The fisheye camera of a pipe crawler looks out through a clear dome, 40 mm across, and this piece holds the dome down on its O-ring by hand tightening, against water at 1.5 bar, while keeping light from the surrounding LEDs off it. Measured from the front of the dome's 46 by 2 mm flange, the ring behind it carries an M50 by 1 outside thread from 0.2 to 5.5 mm back, where a flat window of 4 mm polycarbonate begins that must not be touched; the LED board, 89 mm across, has its face 12.9 mm back, and the lens's tip is 6.5 mm forward and sees 190°. The light's bezel leaves a 92 mm opening round it for the fingers, and 30 are needed a year.

A threaded ring with a lip does both jobs, and it is turned from 6061 bar and anodised black so that it reflects little.

The lip has a 40.6 mm bore, so it passes the dome and bears only on the flange. It stands 1.5 mm ahead of the flange. The lens's field, drawn back 5° from its tip, passes 4.1 mm ahead of the flange at the collar's edge, so the collar stays out of the picture.

With an outside diameter of 54 mm, that same front edge hides the dome from any LED up to about 40 mm from the axis, with the bending of the light in the window counted in. The LEDs must stay inside that circle.

The thread is 3.2 mm long, behind a 2 mm relief that lets the lip come down fully. The collar ends 0.3 mm short of the window. A straight knurl gives grip to wet fingers, and tumbling takes its burrs off.

The model, in build123d:

```python
"""Dome collar. It screws the dome's flange down on its O-ring, and keeps the LEDs' light off the dome.
Forward is -z, and the front of the dome's flange lies at z = -30.5."""

import math
from build123d import *

PZ = (0, 0, 1)
EDGE_BREAK = 0.3
KNURL_PITCH = 1
KNURL_DEEP = 0.3
LIGHT_L = 25
DOME_D = 40
DOME_T = 2
COLLAR_D, COLLAR_THREAD, COLLAR_LIP = 54, 50, 1.5  # the collar stands high enough to shade the dome from LEDs up to 40 from the axis, and stays behind the lens's 190 degrees


def outline(corners, plane=Plane.XY):
    """A polygon; a third number rounds that corner."""
    with BuildSketch(plane) as sketch:
        Polygon(*[c[:2] for c in corners], align=None)
        for x, y, radius in (c for c in corners if len(c) == 3):
            fillet(sketch.vertices().sort_by_distance((x, y, 0))[0], radius)
    return sketch.sketch


def turned(profile):
    """Revolves a profile of (radius, z) about z."""
    revolve(outline(profile, Plane.XZ), axis=Axis.Z)


def knurl(d, start, stop):
    with BuildSketch(Plane.XY.offset(start)) as grooves:
        with PolarLocations(d / 2, round(math.pi * d / KNURL_PITCH)):
            RegularPolygon(KNURL_DEEP, 4)
    extrude(grooves.sketch, amount=stop - start, dir=PZ, mode=Mode.SUBTRACT)


DOME_Z = -LIGHT_L - 3.5
CLAMP_Z = DOME_Z - DOME_T
COLLAR_BACK, COLLAR_FRONT, COLLAR_RELIEF = -LIGHT_L - 0.3, CLAMP_Z - COLLAR_LIP, 2
COLLAR_KNURL, LIP_R = (COLLAR_FRONT + 1, COLLAR_BACK - 0.5), DOME_D / 2 + 0.3
COLLAR_PROFILE = [(COLLAR_THREAD / 2, COLLAR_BACK), (COLLAR_D / 2 - EDGE_BREAK, COLLAR_BACK), (COLLAR_D / 2, COLLAR_BACK - EDGE_BREAK), (COLLAR_D / 2, COLLAR_FRONT + 0.5), (COLLAR_D / 2 - 0.5, COLLAR_FRONT),
                  (LIP_R + EDGE_BREAK, COLLAR_FRONT), (LIP_R, COLLAR_FRONT + EDGE_BREAK), (LIP_R, CLAMP_Z),
                  (COLLAR_THREAD / 2 + 0.2, CLAMP_Z), (COLLAR_THREAD / 2 + 0.2, CLAMP_Z + COLLAR_RELIEF), (COLLAR_THREAD / 2, CLAMP_Z + COLLAR_RELIEF)]

with BuildPart() as collar:
    turned(COLLAR_PROFILE)
    knurl(COLLAR_D, *COLLAR_KNURL)

result = collar.part
```
